Two of these carry a tender's rear bumper behind its frame, and one of them also anchors the cylinder that sets the auger's height. 300 a year.

Datum: the rear end of a frame rail, on its underside. The rail is 60 wide.
- The piece is welded under the rail. The vehicle's own frame lies ahead, so start no more than 350 in front of the datum.
- An upright plate for the bumper has its front face 698.5 behind the datum. It reaches 65 below the rail's underside.
- The cylinder's anchor plate is 78 behind the datum. It will be cut to straddle your section and be welded to its sides.

The cylinder pulls upward with 30 kN when the auger is full. One person on the bumper's step adds 1.2 kN downward at the far end. The piece gets road spray, fertilizer dust and wash water.

The cylinder governs. Its 30 kN acts 78 behind the rail, which makes 2.3 kNm at the rail's end. The person's 1.2 kN at about 700 makes only 0.84 kNm, and acts the other way.

I choose 60 × 60 × 5 square tube in 304 stainless. Its section modulus is about 17,400 mm³, so the cylinder's pull gives 134 MPa. The width matches the rail, so the side welds run along flush faces. The 60 height leaves 5 of the end plate below it for a weld. Two upright walls suit the straddling anchor, which then pulls on the sides and does not bend the top face.

The tube is 1,004 long, of which 305 laps under the rail. That long overlap spreads the bending into the rail as a couple. Both ends are sawn square, and nothing is drilled.

The part in CadQuery (millimetres):

```python
"""Bumper mount.

The front end is at z = 0, z runs rearward and y up. The brief's datum is at z = 305.5, on the top face, y = 30.
BUMPER_X (rear face of the bumper's plate) and MOUNT_FRONT (front end of the tube) are measured from the front of the tender's body.
"""

import cadquery as cq

POST = (60, 60, 5)
TAB_T = 6
BUMPER_X = 7670
MOUNT_FRONT = 6660

w, h, wall = POST
length = BUMPER_X - TAB_T - MOUNT_FRONT

bore = (
    cq.Workplane("XY")
    .rect(w - 2 * wall, h - 2 * wall)
    .extrude(length)
    .edges("|Z")
    .fillet(0.5 * wall)
)

tube = (
    cq.Workplane("XY")
    .rect(w, h)
    .extrude(length)
    .edges("|Z")
    .fillet(1.5 * wall)
    .cut(bore)
)

result = tube
```
